Two thin-walled aluminium tubes cross in a cargo cradle, one lying on the other, and one M4 bolt clamps them. Without support inside, the bolt would flatten both.

The support has to meet these points:
- Each tube is 15 mm high with 1.5 mm walls. The narrower one is 12 mm wide inside.
- The two walls that touch may be drilled out for it. The outermost walls stay, and take the bolt's head and nut.
- The bolt passes through its middle, and is tightened to about 3 kN.
- It goes in by hand, and is shut in once the tubes are together.
- The joint gets wet, and must not corrode against aluminium.

Four joints a cradle make 96 a year.

The clamping force should run straight from one outer wall to the other, so a single sleeve passes through both tubes. Its length is 2 × 15 − 2 × 1.5 = 27 mm. Two separate sleeves would leave the touching walls to carry the load between them.

It is sawn from 8 × 1 mm tube in 6061-T6, the same metal family as the tubes, so they form no galvanic pair. The section is π/4 × (8² − 6²) = 22 mm², and 3 kN gives 136 MPa, a little over half of the yield.

The 6 mm bore lets the M4 bolt through easily, and the 8 mm outside leaves 2 mm on each side in the narrower tube. Tumbling takes off the saw's burrs, so that the ends stand flat.

CAD program (OpenSCAD, mm):

```openscad
// Short sleeve.

$fn = 96;

BAR_WALL = 1.5;
// sleeves that keep bolts from crushing the tubes
CRUSH_D = 8;
CRUSH_WALL = 1;
BOOM = 15;
LOW_RAIL_H = 15;

eps = 0.01;

// A length of round tube along x.
module round_tube(d, wall, length) {
    rotate([0, 90, 0])
        difference() {
            cylinder(d = d, h = length);
            translate([0, 0, -eps])
                cylinder(d = d - 2 * wall, h = length + 2 * eps);
        }
}

// Reaches through two tubes that lie on each other.
SHORT_SLEEVE = (LOW_RAIL_H - BAR_WALL) + (BOOM - BAR_WALL);

round_tube(CRUSH_D, CRUSH_WALL, SHORT_SLEEVE);
```
